Between a small brushless motor and the circuit board soldered to its pins, something must keep the board's live solder rings off the metal can. It also sets the board's height.

Requirements, about the motor's axis:
- Can: 17 mm across, with a 5 mm boss in the middle that passes through the board.
- Pins on a 6.5 mm radius: three of 0.8 mm at −45°, 0° and 45°; five of 0.5 mm at 85° to 145°, every 15°.
- The pins stand 1.6 mm out of the can. The board is 0.8 mm thick, and at least 0.4 mm of pin must show beyond it for soldering.
- 8.4 V at most; the pins are soldered with the part in place.
- 1,500 a year.

The pins leave 1.6 − 0.8 − 0.4 = 0.4 mm for this part. It is 0.3 mm thick, which shows 0.5 mm of pin and is ample insulation for 8.4 V.

It touches pins at soldering heat, so the film is PTFE, which doesn't melt there as common plastic films do.

The outline is a plain 17 mm disc, the same as the can. Each hole is 0.2 mm larger than what passes through it: 1.0, 0.7 and 5.2 mm. That is loose enough to drop over eight pins at once, yet close enough for the film to cover the solder rings round them. Between neighbouring small holes 1.0 mm of film remains.

Holes of 0.7 mm are too small for a steel-rule die, so the discs are cut by laser from sheet, with no tool to pay for.

CAD program (build123d, mm):

```python
"""Board spacer. Lies between the motor's can and the board, close round each pin, and covers the solder rings."""

import math
from build123d import *

MOTOR_D = 17
MOTOR_TAIL_D = 5
MOTOR_PIN_R = 6.5
PHASE_PIN_D = 0.8
HALL_PIN_D = 0.5
PHASE_ANGLES, HALL_ANGLES = (-45, 0, 45), (85, 100, 115, 130, 145)
SPACER_T = 0.3
SPACER_PLAY = 0.2
BASE = (Align.CENTER, Align.CENTER, Align.MIN)


def polar(r, degrees, x=0):
    return x + r * math.cos(math.radians(degrees)), r * math.sin(math.radians(degrees))


def spacer_holes():
    """Place and diameter, about the motor's axis."""
    pins = [(polar(MOTOR_PIN_R, a), d) for angles, d in ((PHASE_ANGLES, PHASE_PIN_D), (HALL_ANGLES, HALL_PIN_D)) for a in angles]
    return [(at, d + SPACER_PLAY) for at, d in (*pins, ((0, 0), MOTOR_TAIL_D))]


with BuildPart() as spacer:
    Cylinder(MOTOR_D / 2, SPACER_T, align=BASE)
    for at, d in spacer_holes():
        with Locations(at):
            Hole(d / 2)

result = spacer.part
```
